A flat brass stay, 1.5 mm thick, stops the hinged upper part of an instrument box when it opens; it turns on one fixed point and slides along another, through a 4.7 mm hole and a 4.7 mm wide slot. Design the piece that carries it at both points, 500 a year. A 3 mm round-head wood screw with a 6 mm head fixes each one to a mahogany wall; the stay must stay free with less than 0.5 mm of side play, and pulls across the piece with up to 50 N.

If the stay ran on the screw itself, the thread would rub in the slot and tightening the screw would pinch the stay. So I put a flanged bush between them. Its 4.5 mm body leaves 0.2 mm of play in hole and slot. It is 1.9 mm long under the flange, so when the screw clamps the bush to the wall, the 1.5 mm stay still has 0.4 mm to move.

The flange is 9 mm across and overlaps the slot by about 2 mm each side, which the 6 mm screw head alone would not do. The bore is 3.1 mm for the screw. A pull of 50 N on 4.5 × 1.5 mm is about 7 MPa, so free-cutting brass serves, turned and parted off from bar in one chucking.

CAD program (OpenSCAD, mm):

```openscad
// Stay bush.

$fn = 96;

FITTING = 1.5;
STAY_BUSH = 4.5;

shank_h = FITTING + 0.4;
flange_d = 9;
flange_h = 0.8;
bore_d = 3.1;
eps = 0.01;

module stay_bush() {
    difference() {
        union() {
            cylinder(d = STAY_BUSH, h = shank_h + eps);
            translate([0, 0, shank_h])
                cylinder(d = flange_d, h = flange_h);
        }
        translate([0, 0, -eps])
            cylinder(d = bore_d, h = shank_h + flange_h + 2 * eps);
    }
}

stay_bush();
```
